A welding boom rolls so freely that it would drift. This piece rubs on its upper guide rail to hold it where it is set. Distances are sideways from the boom's centreline and up from its axis.
- Rail: chromed hexagon, 25.4 mm across flats, with a free corner at 14.7 mm sideways, 50.8 mm up.
- Boom: side at 22.2 mm, top at 38.1 mm.
- Rack: on the boom's side, out to 38.1 mm sideways, its top 26.05 mm up. It passes under the shoe.
- Housing wall: inner face at 43.65 mm. An M10 screw comes through it at 34 mm up, its tip 3.65 mm inside.
- A spring, 9 mm in diameter, pushes from that tip with 147 N at 14 mm length.
- A roller turns above, down to 54 mm up, within 21 mm of the centreline. Its pin's spacer reaches down to 68 mm.
- Wanted: 60 to 100 N of drag, without scoring the rail.
- 100 a year.

A spring of 147 N pressing straight on the rail would give too little drag, so the shoe is a lever. Its heel bears on the wall about 63.8 mm up, the spring pushes at 34 mm, and a notch meets the rail at 50.8 mm. The notch presses with 147 × 29.8/13 = 337 N. Its two faces match the hexagon's corner and wedge on it, so at a friction of 0.2 the drag is 337/cos 30° × 0.2 = 78 N. Acetal slides without scoring chrome. The outline, cut by water jet from 19.05 mm plate, since a laser would burn and taper acetal so thick, holds every working face: the heel stands 1.3 mm proud, so the shoe can rock, the nose stops at 53 mm, under the roller, and the tail at 27 mm, over the rack. One flat-bottomed pocket, 10.5 mm in diameter, takes the spring and the screw's tip, which keeps the shoe in place along the boom. Its floor is 2.5 mm thick, and a drill's point, 3.2 mm long, would break through it, so the drill stops short and an end mill finishes the pocket.

CAD program (CadQuery, mm):

```python
"""Drag shoe. A lever: its heel bears on the housing, a spring on its tail, and its notch with 340 N on the upper rail's free corner, for about 80 N of drag.
The boom's axis is Z, and Y is up."""

from math import radians, tan
import cadquery as cq

GUIDE_AF = 25.4
SADDLE_DEPTH = 100
SADDLE_T = 6.35
BOOM_H = 76.2
BOOM_W = 44.45
DRAG_SCREW = (-113, 34)
WALL_Y = SADDLE_T - SADDLE_DEPTH / 2  # the inside of the housing's face, from the boom's axis
DRAG_SHOE_T, DRAG_POCKET_D, DRAG_POCKET_FLOOR, DRAG_CLEAR = 19.05, 10.5, 2.5, 1.3
DRAG_TAIL_Z, DRAG_NOSE_Z, DRAG_HEEL_Z = 27, (44, 53), (62, 65.5)

back, front, corner = WALL_Y + DRAG_CLEAR, -BOOM_W / 2 - DRAG_CLEAR, (BOOM_H + GUIDE_AF) / 2
DRAG_POCKET_DEPTH = front - DRAG_POCKET_FLOOR - back


def outline(points, thickness):
    """A plate through corners (u, v), or (u, v, radius) where they are rounded."""
    plate = cq.Workplane("XY").polyline([p[:2] for p in points]).close().extrude(thickness)
    for u, v, radius in (p for p in points if len(p) == 3):
        plate = plate.edges(cq.selectors.NearestToPointSelector((u, v, thickness / 2))).fillet(radius)
    return plate


notch = [((abs(z - corner) - GUIDE_AF) * tan(radians(30)), z) for z in (DRAG_NOSE_Z[0], corner, DRAG_NOSE_Z[1])]
shoe = outline([(back, DRAG_TAIL_Z, 1), (front, DRAG_TAIL_Z, 1), (front, BOOM_H / 2 + 2, 3), *notch, (front, DRAG_NOSE_Z[1], 3), (back + 8, DRAG_HEEL_Z[1], 2),
                (WALL_Y, DRAG_HEEL_Z[1], 1), (WALL_Y, DRAG_HEEL_Z[0]), (back, DRAG_HEEL_Z[0] - 2)], DRAG_SHOE_T)

pocket = (
    cq.Workplane("YZ", origin=(back, DRAG_SCREW[1], DRAG_SHOE_T / 2))
    .circle(DRAG_POCKET_D / 2)
    .extrude(DRAG_POCKET_DEPTH)
)

result = shoe.cut(pocket)
```
